Two 4 mm air hoses run side by side along the outside of a robot arm. On the cap of its last joint they pass from one free loop to the next, and something must hold them there so that both loops stand off the housings as the joints turn.

- Seat: the crown of a PC-ABS cap, which falls by about 2 mm out to 30 mm from its centre. The cap is thin, and nothing may pierce it.
- Measured from the cap's centre along one line, the middle of the hose pair passes 10 mm above the crown at −9 mm, and 14 mm above it at +38 mm.
- At both points the hoses slope up and outward at 45° as seen from the side, and are held by cable ties 3.6 mm wide that must not slide. In the plane of that slope they cross the line at a slant, by 20° at the first point and 25° at the second.
- People work beside the arm: no sharp corners.
- 4,000 a year.

The guide only has to fix two points and two slopes, so one bent strip does it: 1 mm stainless 304, cut by laser and bent twice. At 4,000 a year that needs no tool of its own.

The foot is 29.8 × 16 mm and is bonded to the crown, since the cap mustn't be drilled; the adhesive has to fill the crown's fall under its outer end. It runs from −2.4 to +27.4 mm, because the second hose point lies so far out. A tab rises from each end at 45°, and the hoses lie on its upper face. The tabs are 15.3 and 21 mm long, the longer one for the higher point. Side by side, the 4 mm hoses have their middle only 2 mm above a tab's face; a guide sized for a round 8 mm bundle, with its middle 4 mm up, would miss both points by about 2 mm. With these sizes the middle of the pair passes 10.0 mm above the crown at −9.0 mm, and 14.0 mm above it at +38.0 mm.

Each tab is 16 mm wide, which carries the 8 mm hose pair even when it crosses at a slant. Near its tip it narrows to 8 mm over a length of 4 mm. The 3.6 mm tie drops into this waist and can't slide either way. Corners have a 1 mm radius, and the piece is tumbled to take off the laser's edge.

CAD program (CadQuery, mm):

```python
"""Hose guide. Takes the hoses from one free loop, and holds the next off the housings. The origin is the centre of the cap's crown, with z up."""

import math
import cadquery as cq


def sin(degrees):
    return math.sin(math.radians(degrees))


def cos(degrees):
    return math.cos(math.radians(degrees))


# Foot and tabs suit two 4 mm hoses side by side, whose middle lies 2 mm above a tab's face
class HOSE_GUIDE:
    thick, bend, width = 1, 1, 16
    foot, tabs, angle = (-2.4, 27.4), (15.3, 21), 45
    waist, tip, corner = (8, 4), 3, 1


g = HOSE_GUIDE
outer = g.thick + g.bend


def bent(end, radius, angle, along=0):
    """The x and z of a point on the bend at one end of the foot, or further along its tab."""
    side = (-1, 1)[end]
    return (
        g.foot[end] + side * (radius * sin(angle) + along * cos(angle)),
        outer - radius * cos(angle) + along * sin(angle),
    )


# Foot, bends and tabs, seen from the side
piece = (
    cq.Workplane("XZ")
    .moveTo(g.foot[1], 0)
    .threePointArc(bent(1, outer, g.angle / 2), bent(1, outer, g.angle))
    .lineTo(*bent(1, outer, g.angle, g.tabs[1]))
    .lineTo(*bent(1, g.bend, g.angle, g.tabs[1]))
    .lineTo(*bent(1, g.bend, g.angle))
    .threePointArc(bent(1, g.bend, g.angle / 2), (g.foot[1], g.thick))
    .lineTo(g.foot[0], g.thick)
    .threePointArc(bent(0, g.bend, g.angle / 2), bent(0, g.bend, g.angle))
    .lineTo(*bent(0, g.bend, g.angle, g.tabs[0]))
    .lineTo(*bent(0, outer, g.angle, g.tabs[0]))
    .lineTo(*bent(0, outer, g.angle))
    .threePointArc(bent(0, outer, g.angle / 2), (g.foot[0], 0))
    .close()
    .extrude(g.width / 2, both=True)
)

# The waist of each tab
for end, side in enumerate((-1, 1)):
    x, z = bent(end, outer, g.angle)
    root = cq.Plane(
        origin=(x, 0, z),
        xDir=(side * cos(g.angle), 0, sin(g.angle)),
        normal=(-side * sin(g.angle), 0, cos(g.angle)),
    )
    middle = g.tabs[end] - g.tip - g.waist[1] / 2
    notches = (
        cq.Workplane(root)
        .pushPoints([(middle, -g.width / 2), (middle, g.width / 2)])
        .rect(g.waist[1], g.width - g.waist[0])
        .extrude(2 * g.thick, both=True)
    )
    piece = piece.cut(notches)

# Only the tabs' corners have straight edges as long as the sheet is thick
result = (
    piece.edges()
    .filter(lambda e: e.geomType() == "LINE" and abs(e.Length() - g.thick) < 1e-4)
    .fillet(g.corner)
)
```
